Each robot arm plugs in from above on a post with two ball bearings, which drop into a plain bore. This part keeps the outer rings apart and stops the arm from being pulled out. Sixty a year.

- Bearings: 20 x 32 x 7 mm. Bore: 32.02 mm in diameter and 23 mm deep, open at the top, with a 0.6 mm chamfer at its rim. The two bearings and this part must fill it.
- A spacer between the inner rings, 23.5 mm outside, turns within this part.
- A screw enters the bore's wall at mid-height, square to the axis. Its plain point is 3.45 mm in diameter and ends 15.15 mm from the axis.
- The arm comes in at any angle, with the parts already on its post, and nobody can see or turn them.
- If someone lifts the robot by its arms, each post pulls upward with about 80 N.

Since nobody can line up a hole with the screw, I give it a groove all the way round: the point finds it at any angle. The groove is 3.6 mm wide for the 3.45 mm point, so the arm has little lift, and its floor is 30.3 mm in diameter, where the point ends.

The ring is 9 mm long, what the 23 mm bore leaves beside two 7 mm bearings. At 31.9 mm outside it slides in with them, but only if it is centred first: on the post it lies loose and can slip 2.25 mm sideways, and with its own chamfer and the rim's it may stand only 0.96 mm off centre before it catches on the bore's rim. So before the arm goes in, set the ring flush with both outer rings by finger, and let a film of grease on its two faces hold it there. The 28 mm bore clears the inner spacer by more than 2 mm all round and still leaves 1.15 mm under the groove.

An 80 N pull presses the round point on the groove's side along a line 0.8 mm long. That may leave a shallow dent, but 2.7 mm of 6061-T6 stands behind it. Turning makes both faces, bore and groove; the faces must be parallel, because they align the bearings. Small chamfers ease it into the seat.

The model, in build123d:

```python
"""Bearing spacer. Between the outer rings; the dog screw's point stands in its groove."""

from build123d import *

LEAD = 0.3
BEAM_Z = (459, 487)
BEAM_FLOOR = 5
BEARING = (20, 32, 7)
SPACER_GROOVE = (30.3, 3.6)
ADD = Mode.ADD
CUT = Mode.SUBTRACT
APART = Mode.PRIVATE


def shape(points, radius=0):
    with BuildSketch(mode=APART) as s:
        Polygon(*points, align=None)
        if radius:
            fillet(s.vertices(), radius)
    return s.sketch


def turned(outline, bore=0, mode=ADD):
    """A body of revolution about z from (diameter, z) points."""
    points = [(bore / 2, outline[0][1]), *((d / 2, z) for d, z in outline), (bore / 2, outline[-1][1])]
    revolve(Plane.XZ * shape(points), Axis.Z, mode=mode)


def bored(d, z0, z1):
    turned([(d + 2 * LEAD, z0), (d, z0 + LEAD), (d, z1 - LEAD), (d + 2 * LEAD, z1)], mode=CUT)


def hollow(outline, bore):
    turned(outline)
    bored(bore, outline[0][1], outline[-1][1])


def pin_outline(d, z0, z1, lead=0.5):
    return [(d - 2 * lead, z0), (d, z0 + lead), (d, z1 - lead), (d - 2 * lead, z1)]


BEARING_FLOOR = BEAM_Z[0] + BEAM_FLOOR
SPACER_L = BEAM_Z[1] - BEARING_FLOOR - 2 * BEARING[2]
SPACER_OUTLINE, SPACER_BORE = pin_outline(BEARING[1] - 0.1, 0, SPACER_L, 0.3), 28
GROOVE_ENDS = (SPACER_L - SPACER_GROOVE[1]) / 2, (SPACER_L + SPACER_GROOVE[1]) / 2

with BuildPart() as p:
    hollow(SPACER_OUTLINE, SPACER_BORE)
    turned([(BEARING[1], z) for z in GROOVE_ENDS], SPACER_GROOVE[0], CUT)

result = p.part
```
